- Main frame of a 1.8 kg camera quadcopter. Everything else hangs from it. 2,000 a year.
- Datum: aircraft centre, in the horizontal joint with the belly shell; z up.
- Four motors hang at (±125, ±125) from faces at z 17.3. Base 28 mm across, four M2.5 threads 3.5 deep on a 20 mm circle. Cooling air enters through slots in the base.
- Each motor pushes up with 9 N and twists with 0.13 N m. Its 200 mm propeller passes close to the body, so the mount must be stiff.
- Four lenses look out along ±x and ±y at z 0. Each lies in an O-ring seat 26.3 mm across, in an end face 232.5 out.
- A battery tray with its rim at z 35 hangs from ST2.9 screws at (±68, ±19.5), z 27. The pack leaves upward through an opening that a 126.4 x 47 mm lid closes.
- The belly shell closes everything from below, the motor supports included. Its 32 M2.5 screws stand 118 and 204 out along each camera arm, 12.5 to either side, and along each boom 65 out, 14.5 to either side, and 152 out, 6.5 to either side. It meets their bosses at z 0 on the arms and z 4.4 on the booms.
- Each motor's lead-out, 6.4 mm wide, points to the aircraft's centre. The tray's latch, in its +x end, bends outward by up to 3.3 mm.
- Each camera's bracket hangs at z 13 from two ST2.2 screws 200.5 out, beside two 1.8 mm pins 206 out, all 4.6 to either side of the arm's middle.
- ST2.2 screws also hold a speed controller in each boom (z 12, 71.5 and 95.5 out, 6.3 to opposite sides) and five boards: switch (±13, 44), z 27; flight (±15.25, -36.75 and -67.25), z 27; satellite receiver (±17.5, 72), z 23.5; radio (±10, -106.5), z 12; compass (±8.5, -162), z 13.
- A button at (0, 44) and a light window at (0, -44) fill 12 mm holes in the roof from inside, each with a 15 mm flange.
- Outdoors, dry, 0 to 40 °C.

The motor faces must hold their places relative to each other and to the lenses, so hub, camera arms, booms and motor pods are one PC-ABS moulding. At 2,000 a year the mould pays. Walls are 2 mm with 1.5° of draft, and everything inside opens toward the joint.

The hub's roof stands 37 mm above the joint and falls to 23 over arms and booms. Each 27 mm wide boom is a channel that the belly shell turns into a box. Crossed ribs under its roof resist twist, and webs carry its side walls into the hub.

At each pod the motor stands on four pads 3.7 mm below the skin, so air reaches its slots. Four ribs centre it with 0.1 mm of play. Holes of 4 mm take brass sleeves 3 mm long, so the screws clamp metal. An M2.5 x 6 screw then enters the base by 3 mm, short of its 3.5.

Bosses of 6.6 mm take heat-set inserts for the belly shell's screws. A rebate 2 mm deep receives its lip.

The part in FreeCAD (millimetres):

```python
"""Upper shell."""

import math
import FreeCAD as App
import Part
from FreeCAD import Vector

SPAN = 482
WALL = 2
DRAFT = 1.5
RIB_DRAFT = 0.6
RIB = 1  # at its tip
EDGE_R = 8.5
TOP = 37
CEILING = TOP - WALL
ARM_W, ARM_END, ARM_END_R = 44.4, 232.5, 11
ARM_UP = 23
ARM_CEILING = ARM_UP - WALL
ROTOR_XY = 125
ROTOR_R = ROTOR_XY * math.sqrt(2)
FLANK_R = ROTOR_XY - ARM_W / 2  # the hollow flanks are centred on the rotors
BOOM_W, CROTCH_R = 27, 7
ARM_RAMP = [(68, TOP, 12), (110, ARM_UP, 50)]
BOOM_RAMP = [(78, TOP, 15), (150, ARM_UP, 40)]
POD_D, POD_EDGE_R, POD_SKIRT = 36.4, 5, 1
LAND = 0.95
REBATE_H = 2
ARMS, BOOMS = (0, 90, 180, 270), (45, 135, 225, 315)
INSERT_D, INSERT_L, INSERT_BOSS_D, CORING_D = 3.5, 4, 6.6, 2.8  # M2.5 heat-set insert: its hole, 0.5 under its knurl
PILOT_22 = 1.8
BOSS_22 = 4.4
PILOT_DEPTH = 14
PILOT_29 = 2.4
BOSS_29 = 6
LEAD_IN = 0.3
SHELL_SCREW_U = (118, 204)
SHELL_SCREW_V = 12.5
CROSS_RIB_U, CROSS_RIB_H = (140, 182), 3.5
BOOM_SEAT, TIP_SCREW, ROOT_SCREW = 4.4, (152, 6.5), (65, 14.5)  # a pair of screws at each end shuts a boom to a box
CUP_H = 1.2
WEB_U, BULKHEAD_Z = (52, 80), 16  # the webs that carry a boom's side walls on into the hub
BRACE_U, BRACE_Z = (78, 102, 126, 149), 14.5  # crossed ribs under a boom's roof
HATCH_L, HATCH_W, HATCH_R, HATCH_GAP = 126.4, 47, 0.6, 0.35
LATCH_STOP = 3.3
TRAY_L = 124
TRAY_W = 46
EAR_X = 68
EAR_Y = 19.5
EAR_Z = 24.5
EAR_T = 2.5
FITTING_Y = 44
FITTING_HOLE = 12
FITTING_FLANGE_D = 15
LENS_TIP = 25
SENSOR_U = SPAN / 2 - LENS_TIP
NOTCH_D = 26.3
NOTCH_LEAN = 3  # the draft of a collar's seat at the seam
BRACKET_T = 2
FOOT_Z = 11
FOOT_SCREW_X, FOOT_PIN_X, FOOT_V, PIN_D = -15.5, -10, 4.6, 1.8
MOTOR_HOLES_D, MOTOR_RECESS_D, MOTOR_RECESS_H = 20, 4.8, 2.7
SLEEVE_D = 4
SLEEVE_L = 3
MOTOR_PAD_D = 7.2
MOTOR_Z = ARM_UP - MOTOR_RECESS_H - SLEEVE_L
PILOT_PLAY, PILOT_H, PILOT_LEAD = 0.1, 3.4, 0.9  # ribs that centre the motor and clock its lead-out
MOTOR_D = 28
LEAD_EXIT_W = 6.4
ESC_U = 84
ESC_Z = 12
ESC_HOLES = [(-12.5, 6.3), (11.5, -6.3)]
FLIGHT_HOLES = 30.5
FLIGHT_Y = -52
FLIGHT_SEAT = 27
SWITCH_HOLE_X = 13
SWITCH_Z = 27
COMPASS_HOLE_X = 8.5
COMPASS_Y = -162
COMPASS_Z = 13
GPS_HOLE_X = 17.5
GPS_Y = 72
GPS_Z = 23.5
RADIO_HOLES = [(-10, -10.5), (10, -10.5)]
RADIO_Y = -96
RADIO_Z = 12
ORIGIN, UP = Vector(0, 0, 0), Vector(0, 0, 1)


def around(angles, spots):
    """Each (u, v) of an arm or boom, at each of the angles."""
    return [
        App.Placement(ORIGIN, App.Rotation(UP, a)) * App.Placement(Vector(u, v, 0), App.Rotation())
        for a in angles
        for u, v in spots
    ]


def both(u, v):
    return [(u, v), (u, -v)]


def corners(x, y):
    return [(x, y), (-x, y), (-x, -y), (x, -y)]


PODS = around(BOOMS, [(ROTOR_R, 0)])
MOTOR_SCREWS = [pod * hole for pod in PODS for hole in around(BOOMS, [(MOTOR_HOLES_D / 2, 0)])]
TRAY_SCREWS = corners(EAR_X, EAR_Y)
FLIGHT_SCREWS = [(x, FLIGHT_Y + y) for x, y in corners(FLIGHT_HOLES / 2, FLIGHT_HOLES / 2)]
SWITCH_SCREWS = [(side * SWITCH_HOLE_X, FITTING_Y) for side in (1, -1)]
COMPASS_SCREWS = [(side * COMPASS_HOLE_X, COMPASS_Y) for side in (1, -1)]
GPS_SCREWS = [(side * GPS_HOLE_X, GPS_Y) for side in (1, -1)]
RADIO_SCREWS = [(x, RADIO_Y + y) for x, y in RADIO_HOLES]


def copies(shape, places):
    """A copy of the shape at each placement."""
    return [shape.transformed(place.toMatrix()) for place in places]


def at(shape, spots):
    """A copy of the shape at each (x, y)."""
    return [shape.translated(Vector(x, y, 0)) for x, y in spots]


def joined(parts):
    return parts[0].multiFuse(parts[1:]).removeSplitter()


def lean(height, angle=RIB_DRAFT):
    return abs(height) * math.tan(math.radians(angle))


def turned(*profile):
    """A solid of revolution about z from its (r, z) corners."""
    points = [Vector(r, 0, z) for r, z in profile]
    return Part.Face(Part.makePolygon(points + points[:1])).revolve(ORIGIN, UP, 360)


def post(d, tip, root, angle=RIB_DRAFT):
    """A drafted boss or core pin: d across at the height tip, and thicker toward root."""
    return turned((0, tip), (d / 2, tip), (d / 2 + lean(root - tip, angle), root), (0, root))


def screw_hole(d, mouth, floor, draft=RIB_DRAFT):
    """A blind hole for a screw or an insert, with a lead-in at its mouth."""
    step = math.copysign(LEAD_IN, floor - mouth)
    return turned((0, mouth), (d / 2 + LEAD_IN, mouth), (d / 2, mouth + step), (d / 2 - lean(floor - mouth, draft), floor), (0, floor))


def rib(length, tip, root, thick=RIB):
    """A drafted rib along y, that hangs from the height root down to tip."""
    x, y, grown = thick / 2, length / 2, lean(root - tip)
    wedge = Part.makeWedge(-x, 0, -y, -y - grown, -x - grown, x, root - tip, y, y + grown, x + grown)
    return wedge.rotated(ORIGIN, Vector(1, 0, 0), 90).translated(Vector(0, 0, tip))


def rib_between(start, end, tip, root):
    """A drafted rib from one spot of the plan to another."""
    start, end = Vector(start[0], start[1], 0), Vector(end[0], end[1], 0)
    way = end - start
    angle = math.degrees(math.atan2(way.y, way.x)) - 90
    return rib(way.Length, tip, root).rotated(ORIGIN, UP, angle).translated((start + end) * 0.5)


def gusset(outline, tip, root):
    """A drafted rib along x, cut to an outline of (x, z) corners."""
    xs = [x for x, _ in outline]
    points = [Vector(x, -2 * WALL, z) for x, z in outline]
    side = Part.Face(Part.makePolygon(points + points[:1])).extrude(Vector(0, 4 * WALL, 0))
    return rib_between((min(xs) - 1, 0), (max(xs) + 1, 0), tip, root).common(side)


def plan(inset):
    """The body's outline at the seam: a cross with hollow flanks, and the booms.

    It is a list of arcs (centre, radius, start angle, end angle), which straight lines join.
    """
    far, near = ARM_END - ARM_END_R, ARM_W / 2 - ARM_END_R
    reach, v = FLANK_R - CROTCH_R, BOOM_W / 2 + CROTCH_R
    u = ROTOR_R - math.sqrt(reach**2 - v**2)
    bend = math.degrees(math.asin(v / reach))
    a, b = (u + v) / math.sqrt(2), (u - v) / math.sqrt(2)
    quarter = [
        (far, near, ARM_END_R - inset, 0, 90),
        (ROTOR_XY, ROTOR_XY, FLANK_R + inset, 270, 225 + bend),
        (a, b, CROTCH_R + inset, 225 + bend, 135),
        (ROTOR_XY, ROTOR_XY, BOOM_W / 2 - inset, -45, 135),
        (b, a, CROTCH_R + inset, 315, 225 - bend),
        (ROTOR_XY, ROTOR_XY, FLANK_R + inset, 225 - bend, 180),
        (near, far, ARM_END_R - inset, 0, 90),
    ]
    return [
        (App.Rotation(UP, angle).multVec(Vector(x, y, 0)), r, start + angle, end + angle)
        for angle in ARMS
        for x, y, r, start, end in quarter
    ]


def arc_point(arc, angle, z):
    centre, r = arc[:2]
    return centre + Vector(r * math.cos(math.radians(angle)), r * math.sin(math.radians(angle)), z)


def drafted_plan(inset, height):
    """The body's outline drawn up from the seam, with drafted walls."""
    foot, head = plan(inset), plan(inset + lean(height, DRAFT))
    walls = []
    for i, (low, high) in enumerate(zip(foot, head)):
        centre, _, start, end = low
        first = min(start, end)
        slant = Part.makeLine(arc_point(low, first, 0), arc_point(high, first, height))
        walls.append(slant.revolve(centre, UP, abs(end - start)))
        # The straight wall on to the next arc
        n = (i + 1) % len(foot)
        begin = foot[n][2]
        points = [arc_point(low, end, 0), arc_point(foot[n], begin, 0), arc_point(head[n], begin, height), arc_point(high, end, height)]
        if (points[1] - points[0]).Length > 0.01:
            walls.append(Part.Face(Part.makePolygon(points + points[:1])))
    caps = []
    for z in (0, height):
        rim = [edge for wall in walls for edge in wall.Edges if abs(edge.CenterOfMass.z - z) < 0.001]
        caps.append(Part.Face(Part.Wire(Part.sortEdges(rim)[0])))
    skin = Part.makeCompound(walls + caps)
    skin.sewShape()
    return Part.makeSolid(skin.Shells[0])


def ramp(knees, inset, half):
    """What is cut away where the hub falls over its knees to an arm, half wide to each side."""
    high, low, end = knees[0][1], knees[-1][1], ARM_END + 20
    slopes = [0, *(math.atan2(a[1] - b[1], b[0] - a[0]) for a, b in zip(knees, knees[1:])), 0]

    def point(u, z):
        return Vector(u, -half, z)

    edges, first, last = [], None, None
    for (u, z, r), before, after in zip(knees, slopes, slopes[1:]):
        mean, turn = (before + after) / 2, (after - before) / 2
        reach = inset / math.cos(turn)
        u, z = u - reach * math.sin(mean), z - reach * math.cos(mean)
        r -= math.copysign(inset, turn)
        tangent = r * math.tan(abs(turn))
        sag = math.copysign(r / math.cos(turn) - r, turn)
        start = point(u - tangent * math.cos(before), z + tangent * math.sin(before))
        middle = point(u - sag * math.sin(mean), z - sag * math.cos(mean))
        stop = point(u + tangent * math.cos(after), z - tangent * math.sin(after))
        if last is None:
            first = start
        else:
            edges.append(Part.makeLine(last, start))
        edges.append(Part.Arc(start, middle, stop).toShape())
        last = stop
    outline = [last, point(end, low - inset), point(end, high + 5), point(first.x, high + 5), first]
    edges += [Part.makeLine(a, b) for a, b in zip(outline, outline[1:])]
    return Part.Face(Part.Wire(edges)).extrude(Vector(0, 2 * half, 0))


def crest(part):
    """The edges between the walls and the roof."""
    walls = []
    for face in part.Faces:
        u0, u1, v0, v1 = face.ParameterRange
        if abs(face.normalAt((u0 + u1) / 2, (v0 + v1) / 2).z) < 0.5:
            walls.append(face)
    # All other edges of the walls reach down to the seam
    return [edge for wall in walls for edge in wall.Edges if edge.BoundBox.ZMin > 1]


def pod_skin(inset):
    r, height = POD_D / 2 - inset, ARM_UP - inset
    pod = Part.makeCone(r, r - lean(height, DRAFT), height)
    return pod.makeFillet(POD_EDGE_R - inset, [max(pod.Edges, key=lambda edge: edge.CenterOfMass.z)])


def upper_skin(inset):
    """Hub, camera arms, booms and pods above the seam, as one solid that lies inset inside the outer face."""
    skin = drafted_plan(inset, TOP - inset)
    for angles, knees, half in ((ARMS, ARM_RAMP, ARM_W + 2), (BOOMS, BOOM_RAMP, POD_D / 2)):
        fall = ramp(knees, inset, half)
        for angle in angles:
            skin = skin.cut(fall.rotated(ORIGIN, UP, angle))
    skin = skin.Solids[0]
    skin = skin.makeFillet(EDGE_R - inset, crest(skin))
    return joined([skin] + copies(pod_skin(inset), PODS))


def lens_notches(inward=2 * WALL, outward=2 * WALL):
    """The seats of the four lens collars' O-rings, half in each shell; their sides lean open toward the seam."""
    r, cos, sin = NOTCH_D / 2, math.cos(math.radians(NOTCH_LEAN)), math.sin(math.radians(NOTCH_LEAN))
    x = ARM_END - inward
    edges = []
    for end in (r, -r):
        below, seam, above = Vector(x, end * cos, -end * sin), Vector(x, end / cos, 0), Vector(x, end * cos, end * sin)
        edges += [Part.makeLine(below, seam), Part.makeLine(seam, above)]
        edges.append(Part.Arc(above, Vector(x, 0, end), Vector(x, -end * cos, end * sin)).toShape())
    notch = Part.Face(Part.Wire(edges)).extrude(Vector(inward + outward, 0, 0))
    return [notch.rotated(ORIGIN, UP, angle) for angle in ARMS]


def insert_boss(seat, root):
    """Takes a heat-set insert at its tip, and is cored out behind it."""
    boss = post(INSERT_BOSS_D, seat, root)
    boss = boss.cut(screw_hole(INSERT_D, seat, seat + INSERT_L, 0))
    return boss.cut(post(CORING_D, root, seat))


def screw_boss(seat, root, outside=BOSS_22, pilot=PILOT_22):
    """Takes a thread-forming screw at its tip."""
    return post(outside, seat, root).cut(screw_hole(pilot, seat, seat + math.copysign(PILOT_DEPTH, root - seat)))


def ties(u, v, half_width, tip, root):
    """Two ribs from the bosses at (u, +-v) to the side walls."""
    start = v + INSERT_D / 2 + 0.9
    return at(rib(half_width - start, tip, root), both(u, (start + half_width) / 2))


def upper_arm_features():
    """Under the roof of one camera arm: shell bosses, cross ribs, and the bracket's bosses and pins."""
    root, seat = ARM_UP + 1, FOOT_Z + BRACKET_T
    features = []
    for u in SHELL_SCREW_U:
        features += at(insert_boss(0, root), both(u, SHELL_SCREW_V))
        features += ties(u, SHELL_SCREW_V, ARM_W / 2, REBATE_H + 1, root)
    features += at(rib(ARM_W, ARM_CEILING - CROSS_RIB_H, root), [(u, 0) for u in CROSS_RIB_U])
    features += at(screw_boss(seat, root), both(SENSOR_U + FOOT_SCREW_X, FOOT_V))
    pin = turned((0, FOOT_Z - 0.5), (PIN_D / 2 - LEAD_IN, FOOT_Z - 0.5), (PIN_D / 2, FOOT_Z), (PIN_D / 2, seat), (0, seat))
    features += at(pin, both(SENSOR_U + FOOT_PIN_X, FOOT_V))
    features += at(post(PIN_D + 0.6, seat, root), both(SENSOR_U + FOOT_PIN_X, FOOT_V))
    return joined(features)


def upper_boom_features():
    """Under the roof of one boom: the webs and bulkhead of its root, crossed ribs, and bosses for the lower shell and the speed controller."""
    (u, v), edge, clear = ROOT_SCREW, BOOM_SEAT + CUP_H + 0.8, INSERT_D / 2 + 0.9
    features = at(insert_boss(BOOM_SEAT, TOP), both(*TIP_SCREW))
    features += ties(*TIP_SCREW, BOOM_W / 2, BOOM_SEAT + 1, TOP)
    features += at(insert_boss(BOOM_SEAT, TOP), both(u, v))
    features += at(rib_between((u + clear, 0), (WEB_U[1], 0), edge, TOP), both(0, v))
    web = gusset([(WEB_U[0], TOP), (WEB_U[0] + LEAD_IN, CEILING - 4), (u - clear - 2, edge + 2), (u - clear, edge + 2), (u - clear, TOP)], edge, TOP)
    features += at(web, both(0, v))
    features.append(rib_between(*both(u, v - clear), BULKHEAD_Z, TOP))
    for start, end in zip(BRACE_U, BRACE_U[1:]):
        for side in (1, -1):
            features.append(rib_between((start, side * BOOM_W / 2), (end, -side * BOOM_W / 2), BRACE_Z, TOP))
    esc_screws = [(ESC_U + x, -y) for x, y in ESC_HOLES]
    features += at(post(BOSS_22, ESC_Z, TOP), esc_screws)
    return joined(features).cut(at(screw_hole(PILOT_22, ESC_Z, ESC_Z + PILOT_DEPTH), esc_screws))


def pod_features():
    """The motor stands on four pads, and air passes between them to its slots. Ribs centre it, and two cheeks clock its lead-out."""
    root, seat, tip = ARM_UP + 1, MOTOR_D / 2 + PILOT_PLAY, MOTOR_Z - PILOT_H
    pad, wall = MOTOR_HOLES_D / 2 + SLEEVE_D / 2 + 0.6, POD_D / 2
    features = copies(post(MOTOR_PAD_D, MOTOR_Z, root, DRAFT), around(BOOMS, [(MOTOR_HOLES_D / 2, 0)]))
    centring = gusset([(pad, root), (pad, MOTOR_Z + 0.5), (seat, MOTOR_Z + 0.5), (seat, tip + PILOT_LEAD), (seat + PILOT_LEAD, tip), (wall, tip), (wall, root)], tip - 1, root)
    features += copies(centring, around(BOOMS, [(0, 0)]))
    for _, v in both(0, LEAD_EXIT_W / 2 + PILOT_PLAY + RIB / 2):
        features.append(rib_between((-seat - 0.1, v), (-seat - 4, v), MOTOR_Z - PILOT_H + PILOT_LEAD, root))
    return joined(features)


def upper_hub_features():
    """Under the hub's roof: a frame round the hatch opening, whose end stops the pack's latch, the button's sleeve, and bosses for tray and boards."""
    frame, stop, sleeve = WALL + 0.8, 1.3, FITTING_FLANGE_D / 2 + 0.25
    end = TRAY_L / 2 + WALL + LATCH_STOP + stop / 2
    features = copies(rib(TRAY_W + 2 * frame + RIB, CEILING - 4, TOP, stop), around(ARMS[::2], [(end, 0)]))
    features += copies(rib(2 * end, CEILING - 4, TOP), around(ARMS[1::2], [(TRAY_W / 2 + frame, 0)]))
    ring = turned((sleeve + 0.1, CEILING - 3), (sleeve + 1.05, CEILING - 3), (sleeve + 1.15, TOP), (sleeve, TOP))
    features += at(ring, [(0, FITTING_Y)])
    features += at(post(BOSS_29, EAR_Z + EAR_T, TOP), TRAY_SCREWS)
    for places, seat in ((SWITCH_SCREWS, SWITCH_Z), (COMPASS_SCREWS, COMPASS_Z), (GPS_SCREWS, GPS_Z), (RADIO_SCREWS, RADIO_Z), (FLIGHT_SCREWS, FLIGHT_SEAT)):
        features += at(screw_boss(seat, TOP), places)
    return joined(features).cut(at(screw_hole(PILOT_29, EAR_Z + EAR_T, TOP), TRAY_SCREWS))


def roof_openings():
    """The hatch opening, the holes of button and light window, and the motor screws' recesses over their sleeves' holes."""
    length, width = HATCH_L + 2 * HATCH_GAP, HATCH_W + 2 * HATCH_GAP
    hatch = Part.makeBox(length, width, WALL + 2, Vector(-length / 2, -width / 2, CEILING - 1))
    hatch = hatch.makeFillet(HATCH_R + HATCH_GAP, [edge for edge in hatch.Edges if edge.BoundBox.ZLength > 1])
    r = FITTING_HOLE / 2
    fitting = turned((0, CEILING - 1), (r, CEILING - 1), (r, TOP - LEAD_IN), (r + LEAD_IN + 1, TOP + 1), (0, TOP + 1))
    r, recess_r, recess = SLEEVE_D / 2, MOTOR_RECESS_D / 2, ARM_UP - MOTOR_RECESS_H
    screw = turned((0, MOTOR_Z - 1), (r, MOTOR_Z - 1), (r, recess), (recess_r, recess), (recess_r + lean(MOTOR_RECESS_H + 1), ARM_UP + 1), (0, ARM_UP + 1))
    return [hatch] + at(fitting, both(0, FITTING_Y)) + copies(screw, MOTOR_SCREWS)


def make_upper_shell():
    room = joined([upper_skin(WALL), drafted_plan(LAND, REBATE_H)])
    room = room.cut(copies(upper_arm_features(), around(ARMS, [(0, 0)])))
    room = room.cut(copies(upper_boom_features(), around(BOOMS, [(0, 0)])))
    room = room.cut(copies(pod_features(), PODS))
    room = room.cut(upper_hub_features())

    # The pods' skirts, open toward the booms
    low, mouth = Vector(0, 0, -POD_SKIRT), BOOM_W - 2 * LAND
    skirt = Part.makeCylinder(POD_D / 2, POD_SKIRT, low).cut(Part.makeCylinder(POD_D / 2 - WALL, POD_SKIRT, low))
    skirt = skirt.cut(Part.makeBox(POD_D, mouth, POD_SKIRT, Vector(-POD_D, -mouth / 2, -POD_SKIRT)))
    shell = joined([upper_skin(0)] + copies(skirt, PODS))
    shell = shell.cut(roof_openings() + lens_notches())
    return shell.cut(room).removeSplitter()


result = make_upper_shell()
Part.show(result)
```
